The stand of an indoor hopping-leg rig needs a member that joins its upright to its two floor rails. The upright is 40 x 40 mm slotted profile (8 mm slots) with an M8 thread in its core, and it stands on the middle of this member. The floor rails are the same profile, 400 mm long, and butt against both ends; everything lies flat on the floor. A boom on top can hold 0.41 kg at 570 mm from the upright in any direction, and the stand weighs about 2.8 kg. It must not tip, and should measure no more than 350 mm over the floor rails. A hop also pushes sideways with 5 N, 365 mm above the floor. Three are needed a year.

Tipping sets the length. At 200 mm, with a 40 mm rail at each end, the stand's edge is 140 mm from the upright. It resists with 2.8 x 140 = 392 kg mm. The held load tips with 0.41 x 430 = 176 and the push with 5 x 365 / 9.81 = 186, together 362. A 100 mm piece would resist with only 252 and tip. Over the rails it measures 280 mm.

I saw it from the same 40 x 40 slotted aluminium profile, 6063-T6, so that its slots take standard nuts and connectors and all the faces line up. No welding or fixture is needed.

One 9 mm hole runs through the middle for the upright's M8 bolt. It is countersunk to 18 mm from below, so the bolt's head stays inside the profile and the rail lies flat on the floor. The sink cuts into the two lips beside the lower slot, and these carry the head.

CAD program (build123d, mm):

```python
"""Cross rail. It runs along z from its middle, and its +y face lies on the floor."""

from build123d import *

PROFILE, PROFILE_CORNER, SLOT_W, SLOT_LIP, SLOT_ROOM, SLOT_DEEP, SLOT_WEB, CORE_D = 40, 4, 8.2, 4.3, 20, 12.3, 2, 6.8
VOID, VOID_PITCH, VOID_CORNER = 6, 30, 2
CROSS_RAIL_L = 200
M8_HOLE = 9
M8_SINK = 18
UP = (Align.CENTER, Align.CENTER, Align.MIN)


def boss(at, along, d, length, mode=Mode.ADD):
    with Locations(Plane(at, z_dir=along)):
        Cylinder(d / 2, length, align=UP, mode=mode)


def hole(at, along, d, depth, lead_in=0.0):
    boss(at, along, d, depth, Mode.SUBTRACT)
    if lead_in:
        with Locations(Plane(at, z_dir=along)):
            Cone(d / 2 + lead_in, d / 2, lead_in, align=UP, mode=Mode.SUBTRACT)


def profile_section():
    face, lip, floor = PROFILE / 2, PROFILE / 2 - SLOT_LIP, PROFILE / 2 - SLOT_DEEP
    half = [(face + 1, SLOT_W / 2), (lip, SLOT_W / 2), (lip, SLOT_ROOM / 2), (SLOT_ROOM / 2 + SLOT_WEB, SLOT_ROOM / 2), (floor, floor - SLOT_WEB)]
    with BuildSketch() as section:
        RectangleRounded(PROFILE, PROFILE, PROFILE_CORNER)
        with PolarLocations(0, 4):
            Polygon(*half, *[(x, -y) for x, y in half[::-1]], align=None, mode=Mode.SUBTRACT)
        with GridLocations(VOID_PITCH, VOID_PITCH, 2, 2):
            RectangleRounded(VOID, VOID, VOID_CORNER, mode=Mode.SUBTRACT)
        Circle(CORE_D / 2, mode=Mode.SUBTRACT)
    return section.sketch


with BuildPart() as part:
    extrude(profile_section(), CROSS_RAIL_L / 2, both=True)
    hole((0, PROFILE / 2, 0), (0, -1, 0), M8_HOLE, PROFILE, (M8_SINK - M8_HOLE) / 2)

result = part.part
```
